In a toy robot's arm the child sets the elbow by hand; this piece joins the upper arm to the forearm and is half of the friction brake. It must hold 0.04 N m and slip before 0.11 N m. From the pivot axis and the face of the forearm's eye (21 mm across), the eye offers a 15 mm spigot, 3 mm high, with an O-ring of 1.8 mm cord, 50 Shore A, centred 1.7 mm out. Two opposite quarters of the spigot (the lower front and the upper rear one when the elbow is straight) rise on to 7 mm as stops for 0 and 90 degrees. Inward, the eye has a 5.6 mm bore whose floor ends 3.1 mm deep, and a 7 mm washer with a 2.6 mm screw behind it. The upper arm has a slot 15.2 mm wide and 4.8 mm deep, which starts 0.15 mm inward of the eye's face, with cross ribs 13.4 and 17.6 mm above the axis. Annual quantity is 80,000.

Friction should come from the ring alone, not from how hard a child tightens a screw. So the pivot boss, 5.2 mm across, reaches 3.35 mm into the eye, 0.25 mm past its floor. The washer clamps on the boss and never grips the eye.

The barrel is 21 mm across, like the eye. Its bore is about 18.04 mm at the ring, which leaves 1.52 mm for a 1.8 mm cord, a squeeze of 16 %. I estimate a slip torque of 0.075 N m, in the middle of the window; it needs testing. A lead-in at the mouth eases the ring in. A 2.2 mm rib across the bore starts 3.3 mm up, clear of the ring, and meets the stops over 3.7 mm. The tang is 15 x 4.5 mm, with ears between the upper arm's ribs so that it can't pull out. ABS, moulded in one straight opening.

CAD program (build123d, mm):

```python
"""Elbow knuckle. The dark barrel: x forward, y up, z = 0 on the forearm's eye. Its boss is the pivot, and the rib across it stops the elbow."""

from math import radians, tan
from build123d import *

DRAFT, BORE_DRAFT = 0.7, 0.55
TALL = 45  # ribs and bosses run up into the shell's roof
PILOT_R = 1.07
BOSS_R = 2.6
SPIGOT, SEAT = 1.5, 1.6  # how deep in the eye its floor starts; the floor's thickness


def both(*half):
    """An outline that is symmetric about x = 0, from its right half, listed upward."""
    return (*half, *((-x, y, blend) for x, y, blend in half[::-1] if x))


ELBOW_R = 10.5
ELBOW_W = 10.5
TANG_W, TANG_T, TANG_HEAD, TANG_TOP = 15, 4.5, (13.6, 17.4), 21
RING_ROOM = 3
KNUCKLE_WALL = 1.45  # it leaves the ring squeezed by 16 %
STOP_RIB = 2.2
PIVOT_END = SPIGOT + SEAT + 0.25  # the washer is clamped to the knuckle's boss here, clear of the eye


def outline(corners, z=0.0, inset=0.0):
    """A closed wire through corners (x, y, blend), counter-clockwise, with an arc in each blended corner."""
    points, ends = [Vector(x, y, z) for x, y, _ in corners], []
    for i, p in enumerate(points):
        come, go = p - points[i - 1], points[(i + 1) % len(points)] - p
        blend = min(corners[i][2], 0.49 * come.length, 0.49 * go.length)
        come, go = come.normalized(), go.normalized()
        slant = come.cross(go).Z / (1 + come.dot(go))
        p += Vector(-come.Y - go.Y, come.X + go.X) * (inset / (1 + come.dot(go)))
        blend = blend and max(blend - inset * slant, 0.1)
        ends.append((p - come * blend, come, p + go * blend))
    edges = []
    for (start, way, end), following in zip(ends, ends[1:] + ends[:1]):
        edges += [Edge.make_tangent_arc(start, way, end)] if start != end else []
        edges.append(Edge.make_line(end, following[0]))
    return Wire(edges)


def prism(corners, z0, z1, draft=DRAFT):
    """An outline at z0, drawn to z1. It narrows on the way by the draft angle, or widens if that is negative."""
    if not draft:
        return Solid.extrude(Face(outline(corners, z0)), (0, 0, z1 - z0))
    return Solid.make_loft([outline(corners, z0), outline(corners, z1, abs(z1 - z0) * tan(radians(draft)))], ruled=True)


def block(x0, x1, y0, y1, z0, z1, draft=DRAFT, blend=0):
    (x0, x1), (y0, y1) = sorted((x0, x1)), sorted((y0, y1))
    return prism(((x0, y0, blend), (x1, y0, blend), (x1, y1, blend), (x0, y1, blend)), z0, z1, draft)


def rib(x0, x1, y0, y1, z0=0):
    """A wall that hangs from a shell's roof down to z0."""
    return block(x0, x1, y0, y1, z0, TALL, -DRAFT)


def disc(x, y, *profile):
    """A round body about an upright line, from (radius, z) pairs."""
    points = [(0, profile[0][1])] * bool(profile[0][0]) + list(profile) + [(0, profile[-1][1])] * bool(profile[-1][0])
    return Solid.revolve(Face(Wire.make_polygon([(r, 0, z) for r, z in points])), 360, Axis.Z).moved(Location((x, y, 0), (0, 0, 17)))


def post(x, y, r, z0, z1, draft=0.0):
    return disc(x, y, (r, z0), (r - abs(z1 - z0) * tan(radians(draft)), z1))


def united(first, *others):
    return first.fuse(*others)


def hollowed(outer, room, fittings):
    """A shell: its outer body less the room inside, where the fittings (ribs, bosses) are left standing. Some reach beyond the seam."""
    beyond = block(-300, 300, -300, 300, -TALL, 0, 0)
    proud = [solid for f in fittings if f.bounding_box().min.Z < -0.01 for solid in (f & beyond).solids()]
    shell = outer.cut(room.cut(*fittings))
    return shell.fuse(*proud) if proud else shell


def screw_boss(x, y, tip=-SPIGOT):
    return post(x, y, BOSS_R, tip, TALL, -DRAFT)


def bore(x, y, r, mouth, floor):
    """A cored hole with a lead-in; it narrows upward."""
    return disc(x, y, (r + 0.4, mouth - 0.1), (r, mouth + 0.4), (r - (floor - mouth) * tan(radians(BORE_DRAFT)), floor))


def pilot(x, y, tip, floor):
    return bore(x, y, PILOT_R, tip, min(floor, tip + 20))


def knuckle_body(wall=0.0):
    return disc(0, 0, (ELBOW_R - wall, 0), (ELBOW_R - wall - 0.15, ELBOW_W - wall - 1), (ELBOW_R - wall - 1.1, ELBOW_W - wall))


half, ear, bore_r = TANG_W / 2, TANG_W / 2 + 2.5, ELBOW_R - KNUCKLE_WALL
tang = both((half, ELBOW_R - 5, 0), (half, TANG_HEAD[0], 0), (ear, TANG_HEAD[0], 0.5), (ear, TANG_HEAD[1], 0.5), (half, TANG_HEAD[1], 0),
            (half, TANG_TOP, 1))
room = united(knuckle_body(KNUCKLE_WALL), disc(0, 0, (bore_r + 0.35, 0), (bore_r - 0.1, 0.7)))
stop = rib(-STOP_RIB / 2, STOP_RIB / 2, -ELBOW_R, ELBOW_R, RING_ROOM + 0.3)
with BuildPart() as part:
    add(hollowed(united(knuckle_body(), prism(tang, 0, TANG_T)), room, [screw_boss(0, 0, -PIVOT_END), stop]))
    add([pilot(0, 0, -PIVOT_END, ELBOW_W - 1.8), disc(0, 0, (5, ELBOW_W - 0.4), (6.2, ELBOW_W + 0.2))], mode=Mode.SUBTRACT)

result = part.part
```
